For the left upper arm of a toy astronaut, 100,000 a year, design the front half shell; it meets the rear half at y = 0, and x counts in mm from the robot's middle, z from the shoulder axis. At the shoulder it grips a shaft with a 12 mm neck and an 18 mm square flange from x 40.3 to 43.5, and the trunk's side ends near x 37.5; the rear half brings 2.3 screws at (x, z) 55, 7 and 63, −18.6, in tubes that reach past the parting and seat on the front half's bosses at y −6 and −1. Below, an elbow barrel 22 across and 16.4 wide turns by hand through 88° about x 64.5, z −34, its axis tilted 13°, on 6.05 end pins reaching 11.9 from its middle, each with an O-ring of 1.5 cord on a 4.1 neck, and the hand may be pulled with 12 N.

Both joints can be laid into an open half and shut in by the other, so the shell parts through both axes and needs no slide. I mould it in ABS, 1.6 mm thick, with a drum of 52 mm for the shoulder that starts at x 38.4, clear of the trunk.

Ribs above and below the flange leave 0.12 mm at each of these sides at the parting and, with their draft, about 0.04 mm near its front corners; they turn the arm with the shaft, and the drum's wall stops it from being pulled off. At the elbow the arm ends in two lobes with half bores of 6.3 mm. On the 4.1 mm necks they squeeze the O-rings by about a quarter, which gives the holding friction. Solid between bore and outer skin, the lobes would be over 4 mm thick against the shell's 1.6 mm, so they would sink outside and slow the moulding. Each therefore has a blind slot in its front, at its mouth 1.5 mm wide along the elbow's axis and 4.1 mm high, centred 10.35 mm from the elbow's middle and 2.3 mm above its axis. It runs in along the pull to 1.6 mm short of the bore, whose round its floor follows. That leaves about 1.1 mm above, below and toward the barrel, and about 2 mm toward the arm's side at the floor, thinning to the rim as the skin rounds away, and the bore stays whole for pin and O-ring. The slot shows, as the vents do, and the mould rounds its rim by 0.3 mm, which isn't drawn. An arch between the lobes clears the elbow and ends its swing.

Two bosses with 1.8 mm pilots take the screws. Four slots in the drum's raised front dress it as a suit vent; they open along the pull.

The model, in build123d:

```python
"""Left arm front."""

from bisect import bisect
from functools import cache
from itertools import accumulate
from math import acos, cos, hypot, pi, radians, sin, sqrt, tan
from build123d import *

WALL, RIB = 1.6, 1.1
DRAFT, PIN_DRAFT = tan(radians(1.2)), tan(radians(0.65))
BIG, SMALL = 2.6, 2.3            # thread-forming screws
PILOT, PILOT_DEPTH = {BIG: 2.05, SMALL: 1.8}, 11
SCREW_FLOOR = 1.6
SPIGOT = 1.2
LEFT = (1, 0, 0)
RIGHT = (-1, 0, 0)
BACK = (0, 1, 0)
UP = (0, 0, 1)
ELBOW, SPLAY = (64.5, 0, -34), 13                # from the shoulder axis; the arm leans out
SLEEVE_D = 12
KEY = 18
KEY_X = (40.3, 43.5)
DRUM_X, DRUM_R, DOME_R, DOME_X = (38.4, 51), 26, 22.8, 71
PAULDRON = [(25.4, 3), (22.4, 20, 3), (9, 28, 4), (-3, 28.4)]         # the raised block on the drum: depth, z
VENTS, VENT = (6, 8.8, 11.6, 14.4), (41.6, 46.6, 1.7)
ARM_ROWS = [(-44, 52.2, 79.6, -13.6, 13.6, 2.3), (-28, 49.4, 77.4, -14.2, 14.2, 2.3), (-14, 48.5, 75.5, -14, 14, 2.3), (-2.5, 49, 74, -12, 12, 2.3)]
ARM_SCREWS = [(55, -6, 7), (63, -1, -18.6)]
ELBOW_FLAT = 8.2
ELBOW_LOBE = 5.4
ELBOW_ARCH = (2.4, 1.8)
FRICTION_BORE = 6.3
FRICTION_X = 10.9
LOBE_SLOT = (1.5, 4.1), (10.35, 2.3)    # width and height at its mouth; its middle, from the elbow's


def blend(rows, z):
    """The sizes at height z, on a curve that passes through the rows and never overshoots them; it runs straight on past the last."""
    rates = [[(v - u) / (b[0] - a[0]) for u, v in zip(a, b)] for a, b in zip(rows, rows[1:])]
    slopes = [rates[0], *([2 * p * q / (p + q) if p * q > 0 else 0 for p, q in zip(a, b)] for a, b in zip(rates, rates[1:])), rates[-1]]
    if not rows[0][0] <= z <= rows[-1][0]:
        end = 0 if z < rows[0][0] else -1
        return [v + rate * (z - rows[end][0]) for v, rate in zip(rows[end], slopes[end])]
    k = min(max(bisect([r[0] for r in rows], z) - 1, 0), len(rows) - 2)
    h = rows[k + 1][0] - rows[k][0]
    t = (z - rows[k][0]) / h
    return [(1 + 2 * t) * (1 - t) ** 2 * a + t * (1 - t) ** 2 * h * p + t * t * (3 - 2 * t) * b + t * t * (t - 1) * h * q
            for a, b, p, q in zip(rows[k], rows[k + 1], slopes[k], slopes[k + 1])]


def stations(rows, wall, ends, count):
    """Sections at even steps, set in by wall. An end is None (open), or (depth, share across x, share across y) by which it rounds off."""
    def section(share, inset):
        low, high = (z + way * (inset if end else -2 * (inset > 0) - inset) for z, way, end in zip((rows[0][0], rows[-1][0]), (1, -1), ends))
        z = low + (high - low) * (1 - cos(share * pi)) / 2
        size, below, above = blend(rows, z), blend(rows, z - 1.5), blend(rows, z + 1.5)
        for k in range(1, 5):
            size[k] += inset * hypot(1, (above[k] - below[k]) / 3) * (1 if k % 2 else -1)
        for end, left in zip(ends, (z - low, high - z)):
            if end and left < end[0] - inset:
                drop = 1 - sqrt(1 - (0.99 * (1 - left / (end[0] - inset))) ** 2)
                for k, part in ((1, end[1]), (3, end[2])):
                    step = (size[k + 1] - size[k]) / 2 * part * drop
                    size[k], size[k + 1] = size[k] + step, size[k + 1] - step
        return size

    fine = [section(i / 400, wall) for i in range(401)]
    run = [0, *accumulate(hypot(b[0] - a[0], max(abs(v - u) for u, v in zip(a[1:5], b[1:5]))) for a, b in zip(fine, fine[1:]))]
    return [fine[min(bisect(run, run[-1] * i / (count - 1) - 1e-9), 400)] for i in range(count)]


def seam_plane(pull, side, seam=(0, 0), past=0):
    """The parting of two half shells, facing the half on that side. seam: where it lies at z = 0, and its slope."""
    at = seam[0] - side * past
    return Plane((at, 0, 0), z_dir=(side, 0, -side * seam[1])) if pull == "x" else Plane((0, at, 0), z_dir=(0, side, -side * seam[1]))


def skin(rows, pull, side, wall=0, ends=(None, None), seam=(0, 0), count=16):
    """Half of a smooth body through rows (z, x0, x1, y0, y1, fullness), with draft along pull ("x" or "y").
    With wall it is the room inside, which reaches past the parting and past an open end."""
    tilts, wires = (1 if ends[0] else -1, -1 if ends[1] else 1), []
    for z, x0, x1, y0, y1, fullness in stations(rows, wall, ends, count):
        u0, u1, crown = (y0, y1, x1 if side > 0 else x0) if pull == "x" else (x0, x1, y1 if side > 0 else y0)
        base = seam[0] + seam[1] * z - side * 1.2
        tilt = tilts[0] + (tilts[1] - tilts[0]) * (z - rows[0][0]) / (rows[-1][0] - rows[0][0])
        corner = 2 ** (-1 / fullness)
        p = 2 * corner - 1.15
        q = (4 * corner - 1 - p) / 2
        poles = []
        for across, up in ((1, 0), (1, p), (q, q), (p, 1), (-p, 1), (-q, q), (-1, p), (-1, 0)):
            lean = DRAFT * abs(crown - base) * up
            u = (u0 + u1) / 2 + across * max((u1 - u0) / 2 - lean, 0.3)
            v, w = base + (crown - base) * up, z + lean * tilt
            poles.append((v, u, w) if pull == "x" else (u, v, w))
        arch = Edge.make_bspline(poles, [0, 0, 0, 0, 1, 2, 2, 3, 4, 4, 4, 4], 3)
        wires.append(Wire([arch, Edge.make_line(poles[-1], poles[0])]))
    return Solid.make_loft(wires).split(seam_plane(pull, side, seam, 0.6 * (wall > 0)))


def polygon(corners):
    """A closed outline through corners (u, v) or (u, v, radius)."""
    runs = []
    for a, b, c in zip(corners[-1:] + corners[:-1], corners, corners[1:] + corners[:1]):
        at = Vector(b[:2])
        u, v = (Vector(a[:2]) - at).normalized(), (Vector(c[:2]) - at).normalized()
        half = acos(max(-1, min(1, u.dot(v)))) / 2
        runs.append((at + u * (b[2] / tan(half)), at + (u + v).normalized() * (b[2] / sin(half) - b[2]), at + v * (b[2] / tan(half))) if len(b) > 2 else (at,))
    edges = []
    for run, following in zip(runs, runs[1:] + runs[:1]):
        edges += [Edge.make_three_point_arc(*run)] if len(run) > 1 else []
        edges.append(Edge.make_line(run[-1], following[0]))
    return Wire(edges)


def inset(corners, by):
    """The same corners, set in all round."""
    by *= 1 if sum(a[0] * b[1] - a[1] * b[0] for a, b in zip(corners, corners[1:] + corners[:1])) > 0 else -1
    moved = []
    for a, b, c in zip(corners[-1:] + corners[:-1], corners, corners[1:] + corners[:1]):
        u, v = (Vector(b[:2]) - Vector(a[:2])).normalized(), (Vector(c[:2]) - Vector(b[:2])).normalized()
        shift = Vector(-u.Y - v.Y, u.X + v.X) * (by / (1 + u.dot(v)))
        moved.append((b[0] + shift.X, b[1] + shift.Y, *(max(r - by * (1 if u.cross(v).Z > 0 else -1), 0.3) for r in b[2:])))
    return moved


def rectangle(u0, u1, v0, v1, *radius):
    return [(u0, v0, *radius), (u1, v0, *radius), (u1, v1, *radius), (u0, v1, *radius)]


def both_sides(half):
    """An outline that is symmetric about u = 0, from its half."""
    return [*half, *((-u, *rest) for u, *rest in half[::-1] if u)]


def at_x(x):
    """The plane (y, z) at x; heights run along +x."""
    return Plane.YZ.offset(x)


def at_y(y):
    """The plane (x, z) at y; heights run along -y, toward the front."""
    return Plane.XZ.offset(-y)


def pad(plane, outline, height, draft=0.7):
    """An outline raised from a plane, its sides leaning in by draft degrees (out, if negative)."""
    if not draft:
        return Solid.extrude(plane * Face(polygon(outline)), plane.z_dir * height)
    return Solid.make_loft([plane * polygon(outline), plane.offset(height) * polygon(inset(outline, abs(height) * tan(radians(draft))))], True)


def rib(plane, outline, height):
    """A rib, from its free edge to its thicker root."""
    return pad(plane, outline, height, -0.6)


def block(x0, x1, y0, y1, z0, z1):
    return Solid.make_box(abs(x1 - x0), abs(y1 - y0), abs(z1 - z0), Plane((min(x0, x1), min(y0, y1), min(z0, z1))))


def rod(start, end, d, d_end=None):
    """A cylinder or cone between two points."""
    axis = Vector(end) - Vector(start)
    at = Plane(Vector(start), z_dir=axis)
    return Solid.make_cylinder(d / 2, axis.length, at) if d_end in (None, d) else Solid.make_cone(d / 2, d_end / 2, axis.length, at)


def cone(start, end, d, grows=1):
    """A drafted pin or core that is d across at its start, and grows (or, with -1, narrows) toward its end."""
    return rod(start, end, d, d + grows * 2 * PIN_DRAFT * (Vector(end) - Vector(start)).length)


def turned(profile, start=(0, 0, 0), way=UP, seam=None):
    """A profile of (radius, height) revolved about the axis that leaves start along way; seam: the side on which it closes."""
    return Solid.revolve(Plane.XZ * Face(polygon(profile)), 360, Axis.Z).moved(Location(Plane(Vector(start), x_dir=seam, z_dir=Vector(way))))


def socket(mouth, way, d, outside, length, depth=PILOT_DEPTH):
    """A tube that opens along way, with a lead-in, a drafted bore of d and a root that lies length behind its mouth."""
    r, hole, depth = outside / 2, d / 2, min(depth, length - 0.5)
    return turned([(0, -depth), (hole - depth * PIN_DRAFT, -depth), (hole, -0.3), (hole + 0.25, 0), (r - 0.2, 0), (r, -0.3), (r + length * PIN_DRAFT, -length), (0, -length)], mouth, way)


def boss(at, way, d, length, depth=PILOT_DEPTH):
    """A screw boss whose tip is at `at` and looks along way."""
    return socket(at, way, PILOT[d], 2 * d + 0.1, length, depth)


def well(at, way, d, length, spigot=SPIGOT):
    """The tube that meets a boss's tip at `at`, and takes the screw's head."""
    return cone(Vector(at) - Vector(way) * spigot, Vector(at) + Vector(way) * length, 2 * d + 2.3)


def well_bore(at, way, d, length, spigot=SPIGOT):
    """Socket, screw hole and head room of that tube."""
    r, hole = d + 0.15, d / 2 + 0.15
    return turned([(0, -spigot - 0.1), (r + 0.2, -spigot - 0.1), (r, -spigot + 0.3), (r, 0), (hole, 0), (hole, SCREW_FLOOR), (d + 0.05, SCREW_FLOOR),
                   (d + 0.05 + length * PIN_DRAFT, length), (0, length)], at, way)


def half_shell(outside, room, fittings, seam):
    """A half shell with its bosses and ribs, which grow out of the wall and may reach past the parting."""
    with BuildPart() as shell:
        add(outside)
        with BuildPart(mode=Mode.SUBTRACT):
            add(room)
            add(fittings, mode=Mode.SUBTRACT)
        proud = [f for f in fittings if min(seam.to_local_coords(Vector(v)).Z for v in f.vertices()) < -0.3]
        if proud:
            add([end for f in proud for end in (f & seam * block(-400, 400, -400, 400, -50, 0)).solids()])
    return shell.part


def elbow_frame():
    return Pos(*ELBOW) * Rot(0, -SPLAY, 0)


def elbow_gap(side):
    """What the elbow sweeps: the arm ends in two lobes, with an arch before and behind them."""
    r, crown = ELBOW_LOBE, ELBOW_ARCH[side > 0]
    below = pad(at_x(-20), [(side * y, *rest) for y, *rest in ((-2, -r - 0.1), (r, 0.1 - r, r - 1.4), (r + 0.2, -1), (20, 0), (20, -20), (-2, -20))], 40, 0)
    arch = pad(at_y(-side), both_sides([(ELBOW_FLAT + 0.33, -10), (ELBOW_FLAT + 0.33, crown - 3.2, 3), (4.5, crown, 8)]), -side * 20, -0.7)
    return [elbow_frame() * below, elbow_frame() * arch]


@cache
def arm_body(side, wall=0):
    """Shoulder drum, raised block, dome and upper arm as one half body; the rear dome stands proud of the front one as a hood."""
    (x0, x1), dome, seam = DRUM_X, DOME_R + 1.1 * (side > 0), seam_plane("y", side, past=0.6 * (wall > 0))
    tip = DOME_X + 1.1 * (side > 0)
    profile = [(0, x0 - 6), (DRUM_R, x0 - 6), (DRUM_R - 0.4, x1 - 1, 2), (dome, x1 + 1.4), (dome - 0.6, tip, tip - x1 - 2.6), (0, tip)]
    profile = [(r if r > wall + 0.01 else 0, *rest) for r, *rest in inset(profile, wall)]
    rise = inset([(side * y, z, *r) for y, z, *r in [*PAULDRON, (-3, 2)]], wall)
    with BuildPart() as body:
        add(turned(profile, way=LEFT, seam=(0, -side, 0)))
        add(Solid.make_loft([at_x(x) * polygon(inset(rise, by)) for x, by in ((x0 - 6, 0), (x1 - 3.6 - wall / 2, 0.4), (x1 - 0.7 - wall, 4.6))], True))
        split(bisect_by=seam)
        split(bisect_by=Plane((x0 + wall, 0, 0), z_dir=(1, -side * PIN_DRAFT, 0)))
        add(skin(ARM_ROWS, "y", side, wall, (None, (2.4, 0.08, 0.1)), count=12))
    return body.part


def shoulder_bore():
    return rod((DRUM_X[0] - 1, 0, 0), (KEY_X[0] + 0.5, 0, 0), SLEEVE_D + 0.15)


def friction_bores(side):
    r = FRICTION_BORE / 2
    return [elbow_frame() * turned([(0, ELBOW_FLAT - 1), (r, ELBOW_FLAT - 1), (r, FRICTION_X + 1.05), (0, FRICTION_X + 1.2)], way=way, seam=(0, -side, 0)) for way in (LEFT, RIGHT)]


@cache
def arm_half(side):
    """The front (-1) or rear (1) half of the left upper arm."""
    key = KEY / 2 + 0.12
    fittings = [rib(at_y(0), [(DRUM_X[0] + 1, key), (KEY_X[1] + 0.15, key), (KEY_X[1] + 0.15, -key), (DRUM_X[0] + 1, -key), (DRUM_X[0] + 1, -key - RIB),
                              (KEY_X[1] + 1.2, -key - RIB), (KEY_X[1] + 1.2, key + RIB), (DRUM_X[0] + 1, key + RIB)], -side * 27)]
    fittings += [elbow_frame() * rib(at_y(0), rectangle(x * (ELBOW_FLAT + 0.3), x * 16, -8, ELBOW_LOBE), -side * 14) for x in (1, -1)]
    fittings += [well(at, BACK, SMALL, 32) if side > 0 else boss(at, BACK, SMALL, 22) for at in ARM_SCREWS]
    with BuildPart() as half:
        add(half_shell(arm_body(side), arm_body(side, WALL), fittings, seam_plane("y", side)))
        add([*elbow_gap(side), *friction_bores(side), shoulder_bore()], mode=Mode.SUBTRACT)
        if side > 0:
            add([well_bore(at, BACK, SMALL, 32) for at in ARM_SCREWS], mode=Mode.SUBTRACT)
        else:
            add(vents() + lobe_slots(), mode=Mode.SUBTRACT)
    return half.part


def vents():
    """Four slots through the front of the raised block."""
    return [pad(at_y(-18.6 + z / 8), rectangle(VENT[0] + 0.1, VENT[1] - 0.1, z - VENT[2] / 2 + 0.1, z + VENT[2] / 2 - 0.1), 10, -0.8) for z in VENTS]


def lobe_slots():
    """A blind slot in the front of each elbow lobe, which leaves a wall round the bore; the mould rounds its rim by 0.3."""
    (width, height), (x, z) = LOBE_SLOT
    u, v = width / 2 - 0.1, height / 2 - 0.1
    walls = elbow_frame() * rod((-20, 0, 0), (20, 0, 0), FRICTION_BORE + 2 * WALL)
    return [elbow_frame() * pad(at_y(-1.8), rectangle(way * x - u, way * x + u, z - v, z + v), 14, -0.7) - walls for way in (1, -1)]


result = arm_half(-1)
```
